Six suction pads hang on a ladder-shaped frame whose two rails, of 50 mm square tube, lie parallel with 260 mm between them. Four of these cross-pieces tie the rails together, flush with them front and back; a flat plate is welded across the back of the rails and the inner two. When the frame carries an 800 kg pane on edge, the rails try to bend separately, and each cross-piece sees up to 0.4 kN m at its ends, in the frame's plane and reversing from one end to the other. A 6 mm vacuum hose runs along the frame's centre line, halfway between the rails, and has to pass through in a rubber grommet made for a 20 mm hole. 800 a year.

Square tube of 50 × 50 × 4 in S355 is flush with the rails by itself and gives a flat end to weld all round. Sawn square to 260 mm, it needs no fitting. Its modulus is a little under 10 cm³, so 0.4 kN m makes about 40 MPa at the ends, where the welds are.

The hose way is a 20 mm hole through both side walls at mid-length. Those walls carry the bending, but the moment reverses along the piece and is zero in the middle, so the holes cost no strength that is used. They also sit at half the tube's depth, which keeps the hose inside the frame and away from the glass. The piece is symmetrical and fits any of the four places.

The model, in OpenSCAD:

```openscad
// Rung.

$fn = 96;

frame_tube = [50, 50, 4, 6];  // width, height, wall, corner radius
rail_y = 155;
tube_w = frame_tube[0];
rung_way = 20;
eps = 0.1;

x0 = tube_w / 2 - rail_y;
x1 = rail_y - tube_w / 2;

module rounded_rectangle(w, h, radius) {
    offset(r = radius)
        square([w - 2 * radius, h - 2 * radius], center = true);
}

module hollow_section(w, h, wall, radius) {
    difference() {
        rounded_rectangle(w, h, radius);
        rounded_rectangle(w - 2 * wall, h - 2 * wall, radius - wall);
    }
}

difference() {
    translate([x0, 0, -tube_w / 2])
        rotate([90, 0, 90])
            linear_extrude(height = x1 - x0)
                hollow_section(frame_tube[0], frame_tube[1], frame_tube[2], frame_tube[3]);

    // crosswise hole through both side walls
    translate([0, 0, -tube_w / 2])
        rotate([90, 0, 0])
            cylinder(d = rung_way, h = tube_w + 2 * eps, center = true);
}
```
